Four finger modules, 90° apart, hang from this carrier, and a setter slides them in or out by hand. Datum: the tool axis at the carrier's top face.

- Each module's guide is 25 mm long and 19 mm wide with 3.3 mm corners. Its centre moves from 45 to 80.5 mm from the axis, and the carrier must stop it at both ends.
- A tongue 18.6 mm wide moves with the guide and reaches 19.2 mm beyond its centre. It fits carriers 5 mm thick. Its outer end is a blunt point: each half slopes back 2.5 mm in 11, and the corners have a 3.3 mm radius.
- To lock, a 22 mm wide plate above and a 25 mm wide block below pinch the carrier with 830 N.
- The upper plate has a pointer at each side, level with the guide's centre. Settings are to be readable at every 2.5 mm of travel.
- A post stands on top: 9.96 mm pilot, 3 mm long, and four M4 threads on a 14 mm radius at 45°. Nothing may stand out below.
- Each finger pushes outward with 22 N, 74 mm below the carrier's middle.
- Total mass under 120 g; 200 a year.

The mass limit rules out a full disc, so the plate is a cross with arms 32 mm wide, 5 mm thick and 208.5 mm from tip to tip. It weighs about 94 g.

Each arm has a slot 19.1 mm wide, which gives the guide 0.1 mm of play. The slot runs from 32.5 to 99.7 mm: its inner end stops the guide and its pointed outer end the tongue. Two rails, 6.45 mm wide, remain. The finger's 1.6 N m bends them with about 30 MPa.

The blank is laser-cut 7075-T6. It is then faced and finished all round on the mill, because the slots are sliding fits. Inside corners between the arms have a 12 mm radius.

Vee ticks, 0.3 mm deep, stand at every 2.5 mm along both sides of each slot, every second one longer. They start 11 mm from the centre line, just where the clamping plate ends. Countersinks below take the M4 heads flush.

CAD program (FreeCAD, mm):

```python
"""Cross plate."""

from math import cos, radians, sin, tan
import FreeCAD as App
import Part
from FreeCAD import Vector

Z = Vector(0, 0, 1)
EDGE = 0.3  # broken edges
CLEAR = {2.5: 2.9, 3: 3.4, 4: 4.5, 5: 5.5, 6: 6.6}  # clearance holes
SPAN, PLATE_T, ARM_W = 208.5, 5, 32
ARM_TIP_ANGLE, ARM_TIP_R, ARM_ROOT_R, PLATE_CHAMFER = 30, 8, 12, 0.8
ARMS = (0, 90, 180, 270)  # right, back, left, front
GRIP_MIN, GRIP_MAX = 70, 141  # circle between the finger roots: least, most
PAD_X = -10  # the finger's inner face, from the guide's centre
PORT_MIN, PORT_MAX = (circle / 2 - PAD_X for circle in (GRIP_MIN, GRIP_MAX))
SLOT_W = 19.1
TICK_STEP, TICK_DEPTH, TICK_LONG, TICK_SHORT = 5, 0.3, 3.5, 2  # a tick at each 5 of grip circle and a long one at each 10
TICKS = [(circle / 2 - PAD_X, TICK_SHORT if circle % (2 * TICK_STEP) else TICK_LONG) for circle in range(GRIP_MIN, GRIP_MAX, TICK_STEP)]
FOOT_PILOT_D = 10
FOOT_SCREW = 4
FOOT_SCREW_R = 14
FOOT_SINK_D = 9
FOOT_SCREWS = [(FOOT_SCREW_R * cos(radians(a + 45)), FOOT_SCREW_R * sin(radians(a + 45))) for a in ARMS]
GUIDE_L = 25
GUIDE_R = 3.3
CLAMP_W = 22
CLAMP_NOSE_X = 19.5
CLAMP_CORNER_X = 17
TONGUE_INSET = 0.2


def both_sides(half):
    """The corners of an outline that is symmetric about x, from those on its +y side."""
    return [*half, *((x, -y) for x, y in half[::-1] if y)]


def rounded(corners, radii):
    """The face inside these corners, each rounded to its radius."""
    arcs = []
    for i, (corner, radius) in enumerate(zip(corners, radii)):
        back = (corners[i - 1] - corner).normalize()
        ahead = (corners[(i + 1) % len(corners)] - corner).normalize()
        half = back.getAngle(ahead) / 2
        reach = radius / tan(half)
        middle = corner + (back + ahead).normalize() * (radius / sin(half) - radius)
        arcs.append((corner + back * reach, middle, corner + ahead * reach))
    edges = []
    for i, arc in enumerate(arcs):
        edges.append(Part.LineSegment(arcs[i - 1][2], arc[0]).toShape())
        edges.append(Part.Arc(*arc).toShape())
    return Part.Face(Part.Wire(edges))


def tongue_nose(width):
    """The tongue's point and its corner at that width; it follows the clamp plate's nose."""
    point = CLAMP_NOSE_X - TONGUE_INSET
    return [(point, 0), (point - (CLAMP_NOSE_X - CLAMP_CORNER_X) * width / CLAMP_W, width / 2)]


def plate_outline():
    apex = SPAN / 2 + ARM_TIP_R * (1 / cos(radians(ARM_TIP_ANGLE)) - 1)
    shoulder = apex - ARM_W / 2 * tan(radians(ARM_TIP_ANGLE))
    arm = [(shoulder, -ARM_W / 2), (apex, 0), (shoulder, ARM_W / 2), (ARM_W / 2, ARM_W / 2)]
    corners = [App.Rotation(Z, a).multVec(Vector(x, y, 0)) for a in ARMS for x, y in arm]
    return rounded(corners, [ARM_TIP_R if corner.Length > ARM_W else ARM_ROOT_R for corner in corners])


def slot_outline():
    """Its inner end stops the module's guide, its pointed outer end the tongue."""
    nose = [(PORT_MAX + x, y) for x, y in tongue_nose(SLOT_W)]
    corners = [Vector(x, y, 0) for x, y in both_sides([*nose, (PORT_MIN - GUIDE_L / 2, SLOT_W / 2)])]
    return rounded(corners, [GUIDE_R] * len(corners))


def tick(length):
    """An engraved vee groove across the arm."""
    y = -length / 2
    left = Vector(-TICK_DEPTH, y, 0)
    vee = Part.makePolygon([left, Vector(0, y, -TICK_DEPTH), Vector(TICK_DEPTH, y, 0), left])
    groove = Part.Face(vee).extrude(Vector(0, length, 0))
    end = Part.makeCone(0, TICK_DEPTH, TICK_DEPTH, Vector(0, length / 2, -TICK_DEPTH), Z, 180)
    return groove.multiFuse([end, end.rotated(Vector(), Z, 180)]).removeSplitter()


def flat_faces(shape):
    """The faces that lie level, at the top and bottom."""
    return [face for face in shape.Faces if face.BoundBox.ZLength < 0.01]


down = Vector(0, 0, -PLATE_T)
plate = plate_outline().extrude(down)
plate = plate.makeChamfer(PLATE_CHAMFER, [edge for face in flat_faces(plate) for edge in face.Edges])

slot = slot_outline().extrude(down)
openings = [slot.rotated(Vector(), Z, a) for a in ARMS]
openings.append(Part.makeCylinder(FOOT_PILOT_D / 2, PLATE_T, down))
plate = plate.cut(openings)
rims = [
    edge
    for face in flat_faces(plate)
    for wire in face.Wires
    if not wire.isSame(face.OuterWire)
    for edge in wire.Edges
]
plate = plate.makeChamfer(EDGE, rims)

for x, y in FOOT_SCREWS:
    base = Vector(x, y, -PLATE_T)
    plate = plate.cut(Part.makeCylinder(CLEAR[FOOT_SCREW] / 2, PLATE_T, base))
    plate = plate.cut(Part.makeCone(FOOT_SINK_D / 2, 0, FOOT_SINK_D / 2, base))

grooves = []
for length in (TICK_LONG, TICK_SHORT):
    places = [(x, side * (CLAMP_W + length) / 2) for x, long in TICKS if long == length for side in (-1, 1)]
    groove = tick(length)
    for a in ARMS:
        for x, y in places:
            grooves.append(groove.translated(Vector(x, y, 0)).rotated(Vector(), Z, a))
plate = plate.cut(grooves)  # the scale that the clamp plate's vee points to

result = plate
Part.show(result)
```
